- Carries and turns one half of the scrubbing brush on a pool robot.
- Datum: the shaft's inner end, measured outward, mm.
- Inner bearing: a plastic bore from 0 to 8.5, which widens outward from 6.2 to 6.4.
- Two plastic brush cores are pressed on, with hubs at 9 to 25 and 119 to 135. They have hexagon bores, 7.92 across flats at the waist.
- A plastic gear sits at 135 to 155 on a hexagon bore that narrows from 8.6 to 8.1. An M3 x 10 screw through its 3 mm floor holds it on the end. The gear's hub runs in the outer bearing.
- Torque enters at the gear: 0.2 N m in use, 1.03 N m if the brush jams.
- Permanently in chlorinated water with grit; 121 rpm.
- 40,000 needed a year.

One plastic hub must drive this shaft, and two must take torque from it. A hexagon does that without keys or milled flats, and hexagon bar comes ready drawn. I saw 8 mm bar in 316 stainless, for the chlorine, to 155 mm and turn only the ends.

At a jam the shear stress is about 1030 / (0.188 x 8³) = 11 MPa, so strength doesn't set the size. The plastic bores do: they need flats wide enough not to round out.

The inner end is turned to a 6 mm journal, 9 mm long, which leaves 0.2 to 0.4 mm in its bearing for water to lubricate. It carries no torque. Its shoulder lines up with the first core's hub.

The outer end is drilled and tapped M3, 8.5 mm deep, for the 7 mm of screw that reaches it. The corners at both ends of the hexagon are chamfered so that the cores start without shaving.

CAD program (build123d, mm):

```python
"""Brush shaft. Hexagon bar 8 across flats."""

import math
from build123d import *

HEX = 8
JOURNAL_D = 6
JOURNAL_L = 9
BRUSH_SHAFT_L = 155
TAP_DEPTH, DRILL_DEPTH = 8.5, 11  # M3 in the outer end


def slope(degrees):
    return math.tan(math.radians(degrees))


def level(z):
    return Plane.XY.offset(z)


def outline(corners, plane=Plane.XY):
    """A face through corners (u, v) or (u, v, radius)."""
    runs = []
    for k, p in enumerate(corners):
        before, here, after = (Vector(*q[:2]) for q in (corners[k - 1], p, corners[(k + 1) % len(corners)]))
        a, b, radius = (before - here).normalized(), (after - here).normalized(), p[2] if len(p) > 2 else 0
        half = math.radians(a.get_angle(b)) / 2
        reach = radius / math.tan(half)
        runs.append((here + a * reach, here + (a + b).normalized() * (radius / math.sin(half) - radius), here + b * reach) if radius else (here,))
    edges = []
    for run, following in zip(runs, runs[1:] + runs[:1]):
        edges += [Edge.make_three_point_arc(*run)] if len(run) > 1 else []
        edges.append(Edge.make_line(run[-1], following[0]))
    return Face(Wire(edges)).moved(plane.location)


def turned(profile, at=(0, 0, 0)):
    """An (r, z) outline turned about the upright through a point."""
    return Solid.revolve(outline(profile, Plane.XZ), 360, Axis.Z).moved(Location(at))


def tapped_end(z):
    return turned([(0, z), (1.5, z), (1.5, z - TAP_DEPTH), (1.25, z - TAP_DEPTH), (1.25, z - DRILL_DEPTH), (0, z - DRILL_DEPTH - 1.25 / slope(59))])


with BuildPart() as shaft:
    with BuildSketch(level(JOURNAL_L)):
        RegularPolygon(HEX / 2, 6, major_radius=False)
    extrude(amount=BRUSH_SHAFT_L - JOURNAL_L)
    Cylinder(JOURNAL_D / 2, JOURNAL_L, align=(Align.CENTER, Align.CENTER, Align.MIN))
    add(turned([(0, 0), (JOURNAL_D / 2 - 0.5, 0), (JOURNAL_D / 2, 0.5), (JOURNAL_D / 2, JOURNAL_L), (HEX / 2 - 0.1, JOURNAL_L), (HEX / 2 + 0.9, JOURNAL_L + 1), (HEX / 2 + 0.9, BRUSH_SHAFT_L - 1), (HEX / 2 - 0.1, BRUSH_SHAFT_L), (0, BRUSH_SHAFT_L)]), mode=Mode.INTERSECT)
    add(tapped_end(BRUSH_SHAFT_L), mode=Mode.SUBTRACT)

result = shaft.part
```
